A long extension spring tightens the blade belt of a mower, and both its ends need something to hook onto. The spring is 36 mm across, of 4.5 mm wire, and pulls 450 N, or about 540 N when a fitter levers it back. At one end its axis runs 20 mm above a flat steel deck. At the other end it stops 2 mm beside a steel arm 12 mm thick and 40 mm wide at its tip, whose underside lies 15 mm below the axis; the axis runs parallel to the flat end face of that tip, 3 mm in front of it. One design should serve both ends. It sits under a cover, in grass dust. Quantity: 200 a year.

One flat plate does both jobs by having two different edges. One lies 20 mm from the spring's axis and stands on the deck; the opposite one lies 15 mm from it. Turned upside down and laid flat against the arm's end face, the plate comes flush with the arm's underside.

A nose 22 mm high reaches 12 mm into the spring, whose inside is 36 − 9 = 27 mm, so the coils clear it. The hook goes through an 8 mm hole, wide enough for the 4.5 mm wire.

The plate is 6 mm S235. In front of the hole 9 mm of steel remains, so 540 N shears it with only 540 / (2 × 9 × 6) = 5 MPa. The 45 mm edge on the deck gives a long weld in line with the pull. The outline is laser-cut and the hole drilled.

The part in CadQuery (millimetres):

```python
"""Spring anchor."""

import cadquery as cq

DECK_Z = 252
SPRING_Z, ANCHOR_T = DECK_Z + 20, 6

ARM_Z = DECK_Z + 5


def make_spring_anchor():
    """The origin is the spring's end, and +x runs into the spring. It stands on the deck, and upside down on the arm."""
    foot, top = DECK_Z - SPRING_Z, SPRING_Z - ARM_Z
    return (
        cq.Workplane("XY")
        .polyline([(-45, foot), (0, foot), (0, -11), (12, -11), (12, 11), (0, 11), (0, top), (-45, top)])
        .close()
        .moveTo(-1, 0)
        .circle(8 / 2)
        .extrude(ANCHOR_T)
        .edges("|Z and >X")
        .fillet(10)
        .edges("|Z and <X and >Y")
        .fillet(3)
    )


result = make_spring_anchor()
```
